Closes the rod end of a flat air cylinder, guides the rod and brakes the piston. Datum: barrel face, outward positive.

- Barrel bore: oval, 51 x 28 mm. Piston stops at -5; O-ring cord 1.5 mm.
- Piston buffer: 47 x 24 mm, vents at ±15.25 mm across.
- Cushion sleeve: 20 mm, reaching +23. Floating seal: 24.6 x 4 mm.
- Rod: 15.95 mm, flats from +55 with the rod in. Bush 16 x 18 x 15; rod seal 26 x 10.7, bead 28 mm.
- Narrow sides, at +17: G1/4 port; opposite, M4 x 0.5 needle, 17 mm long, head 5.9 mm, cone 2.6 to 1.4 mm.
- Screws on 52 x 30 mm: heads 9.6 mm, from +26 to +34; necks 7.6 mm.
- Mounting face +34, with 35 mm pilot; M6 in wide faces, 32 mm apart, at +17.
- 10 bar, peaks 15; 214 N on the bush.
- 2,000 a year.

This cap is full of seats and threads, so I start from sawn 6061-T6 bar, turn the nose and mill the rest. Spigot and bush seat are cut in one set-up, because the spigot centres the rod on the bore with only 0.03 mm a side.

The pocket is 22 mm across and ends at +24, 1 mm beyond the sleeve. Its seal groove is 26 x 4.5 mm, so the seal floats by 0.5 mm and air can pass round it. A 2.5 mm bypass runs 1 mm outside that groove to the needle's 2 mm seat. It opens opposite a buffer vent, and a channel 0.6 mm deep across the spigot feeds air past the buffer's ends.

The bush goes in from the pocket against a 4 mm shoulder, with the rod seal on the other side. The nose ends at +54, 1 mm short of the rod's flats. Corner recesses 8 mm deep bring the screw heads flush. A rim staked over the needle stops it from being screwed out.

The model, in FreeCAD:

```python
"""Front cap."""

from math import radians, tan

import FreeCAD as App
import Part
from FreeCAD import Vector

BORE_W, BORE_H = 51, 28  # oval with the area of a 40 circle, drawn to +0.1/0 and Ra 0.4
BORE_R = BORE_H / 2
OVAL_SPAN = BORE_W - BORE_H  # between the oval's two arc centres
SCREW_SPAN_W, SCREW_SPAN_H = 52, 30
M6 = 6
M6_CORE = 5
M6_CLEAR = 6.6
M6_SINK = 6.6
EDGE, LEAD = 0.3, 0.5  # broken edges; lead-in chamfers
DRILL_POINT = 140
CAP_W, CAP_H, CAP_R, CAP_L = 62, 40, 4, 34
RECESS_R, RECESS_DEPTH = 7, 8  # open corners round the screw heads
NECK_HOLE_D, NECK_HOLE_DEPTH = 8, 12
CROSS_Z = CAP_L / 2  # plane of the port, the needle and the mounting holes
MOUNT_SPAN = 32
MOUNT_TAP_DEPTH, MOUNT_DRILL_DEPTH = 9, 11
SPIGOT_R, SPIGOT_L = BORE_R - 0.03, 5  # centres the rod bush on the bore
GLAND_W = 2
GLAND_R, GLAND_Z = 12.85, -2.6  # root and middle of the spigot's groove
POCKET_D, POCKET_Z = 22, 24  # room for the cushion sleeve
CUSHION_GROOVE_D, CUSHION_GROOVE_Z, CUSHION_GROOVE_W = 26, 1.5, 4.5
CHANNEL_L, CHANNEL_W, CHANNEL_DEPTH = 49, 8, 0.6  # lets air under and round the landed buffer
BYPASS_D, BYPASS_WALL, BYPASS_Z = 2.5, 1, CROSS_Z + 0.5
BYPASS_X = -(CUSHION_GROOVE_D + BYPASS_D) / 2 - BYPASS_WALL
PORT_D = 13.157
PORT_CORE = 11.8
PORT_TAP_DEPTH, PORT_DRILL_DEPTH, PORT_SINK, PASSAGE_D = 12, 14.2, 13.8, 8
PORT_SPOT_D, PORT_SPOT_DEPTH = 20, 1  # sealing face for the fitting
NEEDLE_BORE_D, NEEDLE_BORE_DEPTH, NEEDLE_SINK = 6, 9, 6.6
NEEDLE_THREAD, NEEDLE_PITCH, NEEDLE_TAP_DEPTH = 4, 0.5, 16  # bore and thread run on past the seated needle
NEEDLE_CORE = NEEDLE_THREAD - NEEDLE_PITCH
SEAT_D, SEAT_DEPTH = 2, 17.8
STAKE_D, STAKE_DEPTH, STAKE_LIP_D, STAKE_LIP_T = 7, 0.6, 5.2, 0.7  # rim staked over the needle, its lip
NOSE_D, NOSE_L, NOSE_CHAMFER = 35, 20, 0.8
ROD_SEAL_D = 26
ROD_SEAT_L = 11
SNAP_D, SNAP_W, SNAP_DEPTH = 28, 2.2, 2  # groove for the rod seal's bead
ROD_HOLE_D = 16.5
BUSH_D = 18
BUSH_L = 15
NOSE_Z = CAP_L + NOSE_L
X, Z = Vector(1, 0, 0), Vector(0, 0, 1)
FACING_UP = App.Rotation()
FACING_DOWN = App.Rotation(X, 180)
PORT_FACE = App.Placement(Vector(CAP_W / 2 - PORT_SPOT_DEPTH, 0, CROSS_Z), App.Rotation(Z, X))
NEEDLE_FACE = App.Placement(Vector(-CAP_W / 2, 0, CROSS_Z), App.Rotation(Z, -X))
MOUNT_FACES = [
    App.Placement(Vector(u * MOUNT_SPAN / 2, v * CAP_H / 2, CROSS_Z), App.Rotation(Z, Vector(0, v, 0)))
    for v in (1, -1)
    for u in (1, -1)
]
SCREW_SPOTS = [(u * SCREW_SPAN_W / 2, v * SCREW_SPAN_H / 2) for u, v in ((1, 1), (-1, 1), (-1, -1), (1, -1))]


def point_length(d):
    """Height of a drill's cone."""
    return d / 2 / tan(radians(DRILL_POINT / 2))


def turned(points, place):
    """A half section from (radius, height) corners, revolved about Z and then placed."""
    corners = [Vector(r, 0, h) for r, h in points]
    solid = Part.Face(Part.makePolygon(corners + corners[:1])).revolve(Vector(0, 0, 0), Z, 360)
    solid.Placement = place
    return solid


def drilling(d, depth, place):
    """A drilled hole with its point, from the placement's z = 0 down."""
    return turned([(0, 0), (0, -depth - point_length(d)), (d / 2, -depth), (d / 2, 0)], place)


def sunk_bore(d, depth, mouth, place):
    """A flat-bottomed bore or plain thread with a 90 degree countersink, from the placement's z = 0 down."""
    return turned([(0, 0), (0, -depth), (d / 2, -depth), (d / 2, (d - mouth) / 2), (mouth / 2, 0)], place)


def rounded_block(w, h, r, length, x, y, z):
    """A block with rounded upright edges, centred on x, y and standing on z."""
    block = Part.makeBox(w, h, length, Vector(x - w / 2, y - h / 2, z))
    return block.makeFillet(r, [e for e in block.Edges if abs(e.CenterOfMass.z - z - length / 2) < 0.01])


def oval_block(span, r, length, z):
    """An upright oval, standing on z, with its arc centres span apart along X."""
    a = span / 2
    outline = [
        Part.LineSegment(Vector(-a, -r, z), Vector(a, -r, z)),
        Part.Arc(Vector(a, -r, z), Vector(a + r, 0, z), Vector(a, r, z)),
        Part.LineSegment(Vector(a, r, z), Vector(-a, r, z)),
        Part.Arc(Vector(-a, r, z), Vector(-a - r, 0, z), Vector(-a, -r, z)),
    ]
    return Part.Face(Part.Wire([c.toShape() for c in outline])).extrude(Vector(0, 0, length))


def cap_body(staked):
    """The cap without its nose, rod hole and seats for bush and rod seal. z = 0 lies on the barrel, +Z points outward, +X to the port."""
    cap = rounded_block(CAP_W, CAP_H, CAP_R, CAP_L, 0, 0, 0)
    cap = cap.makeChamfer(EDGE, [e for e in cap.Edges if abs(e.CenterOfMass.z - CAP_L / 2) > 1])

    # Spigot with its O-ring groove and air channel
    spigot = oval_block(OVAL_SPAN, SPIGOT_R, SPIGOT_L, -SPIGOT_L)
    spigot = spigot.makeChamfer(LEAD, [e for e in spigot.Edges if e.CenterOfMass.z < -SPIGOT_L + 0.01])
    gland = oval_block(OVAL_SPAN, BORE_R, GLAND_W, GLAND_Z - GLAND_W / 2)
    gland = gland.cut(oval_block(OVAL_SPAN, GLAND_R, GLAND_W, GLAND_Z - GLAND_W / 2))
    cap = cap.fuse(spigot).removeSplitter()
    cap = cap.cut(gland)
    cap = cap.cut(oval_block(CHANNEL_L - CHANNEL_W, CHANNEL_W / 2, CHANNEL_DEPTH, -SPIGOT_L))

    # Cushion pocket, seal groove and bypass
    pocket_mouth = App.Placement(Vector(0, 0, -SPIGOT_L), FACING_DOWN)
    bypass_mouth = App.Placement(Vector(BYPASS_X, 0, -SPIGOT_L), FACING_DOWN)
    cap = cap.cut(sunk_bore(POCKET_D, SPIGOT_L + POCKET_Z, POCKET_D + 2 * LEAD, pocket_mouth))
    cap = cap.cut(drilling(BYPASS_D, SPIGOT_L + BYPASS_Z, bypass_mouth))
    cap = cap.cut(Part.makeCylinder(CUSHION_GROOVE_D / 2, CUSHION_GROOVE_W, Vector(0, 0, CUSHION_GROOVE_Z)))

    # Corner recesses and screw holes
    recess_z = CAP_L - RECESS_DEPTH
    for u, v in ((1, 1), (-1, 1), (-1, -1), (1, -1)):
        x, y = u * (SCREW_SPAN_W / 2 + RECESS_R), v * (SCREW_SPAN_H / 2 + RECESS_R)
        cap = cap.cut(rounded_block(4 * RECESS_R, 4 * RECESS_R, RECESS_R, RECESS_DEPTH, x, y, recess_z))
    for x, y in SCREW_SPOTS:
        cap = cap.cut(Part.makeCylinder(M6_CLEAR / 2, CAP_L + 2, Vector(x, y, -1)))
        cap = cap.cut(drilling(NECK_HOLE_D, NECK_HOLE_DEPTH, App.Placement(Vector(x, y, recess_z), FACING_UP)))

    # M6 mounting holes in both wide faces
    for face in MOUNT_FACES:
        cap = cap.cut(drilling(M6_CORE, MOUNT_DRILL_DEPTH, face))
        cap = cap.cut(sunk_bore(M6, MOUNT_TAP_DEPTH, M6_SINK, face))

    # G1/4 port and its passage to the pocket
    cap = cap.cut(Part.makeCylinder(PORT_SPOT_D / 2, PORT_SPOT_DEPTH, PORT_FACE.Base, X))
    cap = cap.cut(drilling(PORT_CORE, PORT_DRILL_DEPTH, PORT_FACE))
    cap = cap.cut(sunk_bore(PORT_D, PORT_TAP_DEPTH, PORT_SINK, PORT_FACE))
    cap = cap.cut(Part.makeCylinder(PASSAGE_D / 2, CAP_W / 2, PORT_FACE.Base, -X))

    # Needle bore, thread and seat
    cap = cap.cut(Part.makeCylinder(SEAT_D / 2, CAP_W / 2, NEEDLE_FACE.Base, X))
    cap = cap.cut(Part.makeCylinder(NEEDLE_CORE / 2, SEAT_DEPTH, NEEDLE_FACE.Base, X))
    cap = cap.cut(Part.makeCylinder(NEEDLE_THREAD / 2, NEEDLE_TAP_DEPTH, NEEDLE_FACE.Base, X))
    cap = cap.cut(sunk_bore(NEEDLE_BORE_D, NEEDLE_BORE_DEPTH, NEEDLE_SINK, NEEDLE_FACE))
    if staked:
        cap = cap.cut(Part.makeCylinder(STAKE_D / 2, STAKE_DEPTH, NEEDLE_FACE.Base, X))
        lip_start = NEEDLE_FACE.Base + Vector(STAKE_DEPTH, 0, 0)
        lip = Part.makeCylinder(STAKE_D / 2, STAKE_LIP_T, lip_start, X)
        lip = lip.cut(Part.makeCylinder(STAKE_LIP_D / 2, STAKE_LIP_T, lip_start, X))
        cap = cap.fuse(lip)
    return cap.removeSplitter()


staked = True

nose = Part.makeCylinder(NOSE_D / 2, NOSE_L, Vector(0, 0, CAP_L))
nose = nose.makeChamfer(NOSE_CHAMFER, [e for e in nose.Edges if e.CenterOfMass.z > NOSE_Z - 0.01])
cap = cap_body(staked).fuse(nose).removeSplitter()
nose_end = App.Placement(Vector(0, 0, NOSE_Z), FACING_UP)
cap = cap.cut(sunk_bore(ROD_SEAL_D, ROD_SEAT_L, ROD_SEAL_D + 2 * LEAD, nose_end))
cap = cap.cut(Part.makeCylinder(ROD_HOLE_D / 2, NOSE_Z))
cap = cap.cut(Part.makeCylinder(SNAP_D / 2, SNAP_W, Vector(0, 0, NOSE_Z - SNAP_DEPTH - SNAP_W)))
# The bush goes in from the pocket, up to a shoulder
pocket_end = App.Placement(Vector(0, 0, POCKET_Z), FACING_DOWN)
cap = cap.cut(sunk_bore(BUSH_D, BUSH_L, BUSH_D + 2 * LEAD, pocket_end))

result = cap.removeSplitter()
Part.show(result)
```
